This link steers a locker door as a crank swings it out. It joins a fixed pivot to the door.

Datum: the fixed pivot, with the along-line to the moving one.
- Pivots 91.8 mm apart
- Each is an 8 mm pin in a flanged plastic bush, 10 mm outside. The pin's 10 mm shoulder also holds the bush's 1 mm flange and a 1.6 mm washer; end play must be near 0.2 mm
- With the door open, the edge of a fixed cover, 3 mm thick, crosses the line 52 to 55 mm along, and reaches 29 mm to one side of it. The link must pass round that edge without touching
- Load: 50 N between the pivots, when a guest pulls; the door, about 1 kg, hangs on this link and the crank
- Left and right doors are mirror images
- 8,000 a year

A straight bar would hit the cover, so the link is a gooseneck. Its middle line turns at 49 and 63 mm along, about 42 and 44 mm to the side. With a bar 18 mm wide, about 3 mm is left to the cover's edge.

The thickness follows from the pin: 10 − 1 − 1.6 − 0.2 = 7.2 mm. Rolled plate isn't that even, so the link is laser cut from 8 mm S355 and ground on both faces. Both eyes are reamed to 10 mm for the bushes, and are 20 mm across, which leaves 5 mm of wall.

The offset turns the 50 N into 2.2 N m of bending, which is only 6 MPa in an 18 x 7.2 mm section. The bushes and the need to keep the door from sagging ask for more metal than strength does.

Flat and alike on both faces, it turns over for the other side's doors.

The part in CadQuery (millimetres):

```python
"""Guide link. Its fixed pivot is the origin, halfway through the thickness; the moving one lies at (-88, -26)."""

import math
import cadquery as cq

GUIDE_AT = cq.Vector(-113, 162)
GUIDE_PIN = cq.Vector(-201, 136)
GUIDE_ELBOWS = [cq.Vector(-148, 108), cq.Vector(-161, 102)]  # the gooseneck passes round the fixed cover's edge
LINK_T = 7.2
LINK_W = 18
LINK_EYE = 20
LINK_PIN = 8


def heading(vector):
    return math.degrees(math.atan2(vector.y, vector.x))


def strap(points, width, thickness):
    """A bar with round ends and round elbows through the points."""
    bar = cq.Workplane("XY")
    for a, b in zip(points, points[1:]):
        bar = bar.union(
            cq.Workplane("XY")
            .pushPoints([(a + b) * 0.5])
            .slot2D((b - a).Length + width, width, heading(b - a))
            .extrude(thickness / 2, both=True)
        )
    return bar


thickness = LINK_T

points = [point - GUIDE_AT for point in (GUIDE_AT, *GUIDE_ELBOWS, GUIDE_PIN)]
pivots = cq.Workplane("XY").pushPoints([points[0], points[-1]])

eyes = pivots.circle(LINK_EYE / 2).extrude(thickness / 2, both=True)
bores = pivots.circle(LINK_PIN / 2 + 1).extrude(thickness, both=True)  # reamed for the bushes

result = strap(points, LINK_W, thickness).union(eyes).cut(bores)
```
